As the front housing of a peristaltic pump head, this part encloses the rotor (38 mm discs, 43 mm across its rollers) from the front and below, catches leaks and holds the front shaft bearing (12 × 21 × 5 mm, 50 N). From the shaft axis and the head's rear face, it stands on a base 19 mm forward and is fixed by two 3 × 12 mm thread-forming screws from behind to two pillars 19 mm to each side and 22 down, whose 6.6 mm sockets start 43 mm forward; two M4 screws 31.75 mm to each side and 12.7 down clamp it with 560 N each, 5 mm clamp springs press with 7 N on it 39.3 mm to each side and 20 down, the tube clamps on these springs slide up and down on 2 mm thick lugs whose inner faces lie 36.8 mm to each side, the bearing begins 46 mm forward, and a second head may sit 60 mm forward on 4 mm pegs 18.5 mm to each side. A track block drops in from above, its lower edges sloping at 31°; a 28 × 7 mm type label goes on the front, 23 down; cleaning is with 70% ethanol, and 3,000 a year are needed for five years.

One moulding does the work of housing, drip tray and bearing seat, and 15,000 pieces pay for its tool. PPSU stands ethanol while screws keep it under stress, where many clear or cheaper plastics crack.

The screws' clamping force goes through two sleeves straight to the base, not through the front wall. At its foot a sleeve has about 29 mm², so it would see 560 / 29 = 19 MPa if it bore alone.

The bearing's seat is 21.01 mm, a sliding fit, because the load on the outer ring keeps one direction. It is 0.3 mm deeper than the bearing, so the shaft is not clamped endways.

The trough below the rotor drains through a notch 10 mm wide at its rear edge. Ledges outside it carry the springs, with ramps that lead them on.

The roof slopes like the track block's edge, so the two part as soon as the block lifts. Bosses of 6.4 mm enter the pillars' sockets and centre the housing. Raised pads and two pegs receive a second head.

The part in CadQuery (millimetres):

```python
"""Support block."""

from math import hypot, radians, tan
import cadquery as cq


def pair(x, y):
    return [(x, y), (-x, y)]


DRAFT = 1
FINE_DRAFT = 0.6
HEAD_WALL, PLAY = 2.5, 0.3
MOUNT, PIPS, PIP = pair(31.75, -12.7), pair(18.5, 0), (4, 2)
HALF = 45.5
BOTTOM = -32
CORNER_R = 18
BASE_D, SUPPORT_D, FRONT_D, PAD_H = 19, 43, 58, 2
SUPPORT_HALF = 44.5
EAVE = -1
APEX = 26
APEX_R = 20
LABEL = (28, 7)
LABEL_Y = -23
LABEL_T = 0.25
TROUGH_X, TROUGH_TOP, LEDGE, TIE_SCREWS, SLEEVE_D = 36.5, -10.5, (41.2, -20, 2), pair(19, -22), 8.8
DRAIN = (10, 5)
DISC_T = 3
HUB_Z = BASE_D - DISC_T, SUPPORT_D + DISC_T  # the discs are sunk in the housings, so the rollers span the chamber
SHAFT_D = 12
SEAT_LEAD = 0.3
MAIN_BEARING = (12, 21, 5)
SEAT_D = MAIN_BEARING[1] + 0.01
CLAMP_WALL = 2
THUMB_D = 10.5


def slab(x0, x1, y0, y1, z0, z1, taper=0):
    """A block from z0 to z1, narrowing on the way by the taper."""
    step = 2 * abs(z1 - z0) * tan(radians(taper))
    return (
        cq.Workplane("XY", origin=((x0 + x1) / 2, (y0 + y1) / 2, z0))
        .rect(x1 - x0, y1 - y0)
        .workplane(offset=z1 - z0)
        .rect(x1 - x0 - step, y1 - y0 - step)
        .loft(ruled=True)
    )


def posts(d, z0, z1, at=((0, 0),), taper=0):
    end_r = d / 2 - abs(z1 - z0) * tan(radians(taper))
    post = (
        cq.Workplane("XZ")
        .polyline([(0, z0), (d / 2, z0), (end_r, z1), (0, z1)])
        .close()
        .revolve()
        .val()
    )
    return cq.Workplane("XY").pushPoints(list(at)).eachpoint(lambda loc: post.moved(loc))


def support_outline(inset=0):
    """The gabled outline, with all its sides moved in by the inset."""
    half, bottom = SUPPORT_HALF - inset, BOTTOM + inset
    rise = (APEX - EAVE) / SUPPORT_HALF
    drop = inset * hypot(1, rise)
    eave, apex = EAVE - drop + inset * rise, APEX - drop
    return (
        cq.Sketch()
        .polygon([(-half, bottom), (half, bottom), (half, eave), (0, apex), (-half, eave), (-half, bottom)])
        .vertices("<Y")
        .fillet(CORNER_R - inset)
        .reset()
        .vertices(">Y")
        .fillet(APEX_R - inset)
        .reset()
    )


def lofted(*levels):
    """Support outlines, given as (z, inset), joined by straight walls."""
    sketches = [support_outline(inset).moved(cq.Location((0, 0, z))) for z, inset in levels]
    return cq.Workplane("XY").placeSketch(*sketches).loft(ruled=True)


inner, bevel = FRONT_D - HEAD_WALL, FRONT_D - 6
ledge_x, ledge_y, ledge_t = LEDGE

# closes the rotor in from below; the clamp springs stand on its ledges
lean = (SUPPORT_D - BASE_D) * tan(radians(FINE_DRAFT))
hollow = lofted((SUPPORT_D, HEAD_WALL), (BASE_D, HEAD_WALL - lean)).intersect(
    slab(2.3 - TROUGH_X, TROUGH_X - 2.3, BOTTOM, 0, SUPPORT_D, BASE_D, -FINE_DRAFT)
)
trough = (
    lofted((SUPPORT_D, 0), (BASE_D, lean))
    .intersect(slab(-TROUGH_X, TROUGH_X, BOTTOM - 1, TROUGH_TOP, SUPPORT_D, BASE_D, FINE_DRAFT))
    .union(slab(-ledge_x, ledge_x, ledge_y - ledge_t, ledge_y, SUPPORT_D, BASE_D, FINE_DRAFT))
    .cut(hollow)
)

room = lofted((SUPPORT_D, HEAD_WALL), (bevel - 0.6, HEAD_WALL + 0.3), (inner, 5))
# Bosses, and ribs that carry the trough and guide the clamps
for rib in (
    (TROUGH_X - 2.3, TROUGH_X, BOTTOM, TROUGH_TOP),
    (TROUGH_X - 1, HALF, ledge_y - ledge_t, ledge_y),
    (TROUGH_X + CLAMP_WALL + 2 * PLAY, HALF, -12, -10),
):
    right = slab(*rib, SUPPORT_D, inner, -FINE_DRAFT)
    room = room.cut(right).cut(right.mirror("YZ"))
room = room.cut(posts(25, HUB_Z[1], inner, taper=-DRAFT))
room = room.cut(posts(6.4, SUPPORT_D, inner, TIE_SCREWS, -DRAFT))

body = lofted((SUPPORT_D, 0), (bevel, 0.3), (FRONT_D, 3.5))
body = body.cut(
    slab(-HALF, HALF, EAVE, APEX, SUPPORT_D, SUPPORT_D + 1).cut(lofted((SUPPORT_D, 1), (SUPPORT_D + 1, -0.2)))
)  # leads the block in

# Raised lozenge with two pips that locate a stacked head
lozenge = (
    cq.Sketch()
    .polygon([(0, -17.5), (31, 0), (0, 17.5), (-31, 0), (0, -17.5)])
    .vertices("<Y or >Y")
    .fillet(14)
    .reset()
    .vertices("<X or >X")
    .fillet(6.5)
    .reset()
)
body = (
    body.union(cq.Workplane("XY", origin=(0, 0, FRONT_D)).placeSketch(lozenge).extrude(PAD_H, taper=25))
    .union(posts(THUMB_D + 3, FRONT_D, FRONT_D + PAD_H, MOUNT, 25))
    .union(posts(PIP[0], FRONT_D + PAD_H, FRONT_D + PAD_H + PIP[1], PIPS, 5))
    .faces(">Z")
    .edges()
    .fillet(1)
)
body = body.cut(room).union(trough)
body = body.union(posts(SLEEVE_D, inner, BASE_D, MOUNT, FINE_DRAFT))  # the mounting screws clamp through these sleeves

# The trough's drain, and ramps that lead the ledges under the clamp springs
body = body.cut(slab(-DRAIN[0] / 2, DRAIN[0] / 2, BOTTOM - 4, BOTTOM + 4, BASE_D, BASE_D + DRAIN[1], 3))
ramp = (
    cq.Workplane("YZ", origin=(TROUGH_X, 0, 0))
    .polyline([(ledge_y - 1, BASE_D), (ledge_y, BASE_D), (ledge_y, BASE_D + 4)])
    .close()
    .extrude(HALF - TROUGH_X)
)
body = body.cut(ramp).cut(ramp.mirror("YZ"))

# Bearing seat with its lead, and the shaft's way out
seat = HUB_Z[1] + MAIN_BEARING[2] + PLAY
body = (
    body.cut(posts(SEAT_D, HUB_Z[1], seat))
    .cut(posts(SEAT_D + 2 * SEAT_LEAD, HUB_Z[1], HUB_Z[1] + 2 * SEAT_LEAD, taper=45))
    .cut(posts(19, seat, inner + PAD_H, taper=DRAFT))
    .cut(posts(SHAFT_D + 1, seat, FRONT_D + PAD_H))
)

# Screw holes, and hollows behind the pips that keep the wall there at 2.5 mm
body = (
    body.cut(posts(5.3, BASE_D, FRONT_D + PAD_H, MOUNT, FINE_DRAFT))
    .cut(posts(2.6, SUPPORT_D, inner - 1, TIE_SCREWS, FINE_DRAFT))
    .cut(posts(7, inner, inner + PAD_H, PIPS, 10))
)

# Recess for the type label
label = (
    cq.Workplane("XY", origin=(0, LABEL_Y, FRONT_D))
    .slot2D(LABEL[0] + 0.4, LABEL[1] + 0.4)
    .extrude(-LABEL_T)
)
result = body.cut(label)
```
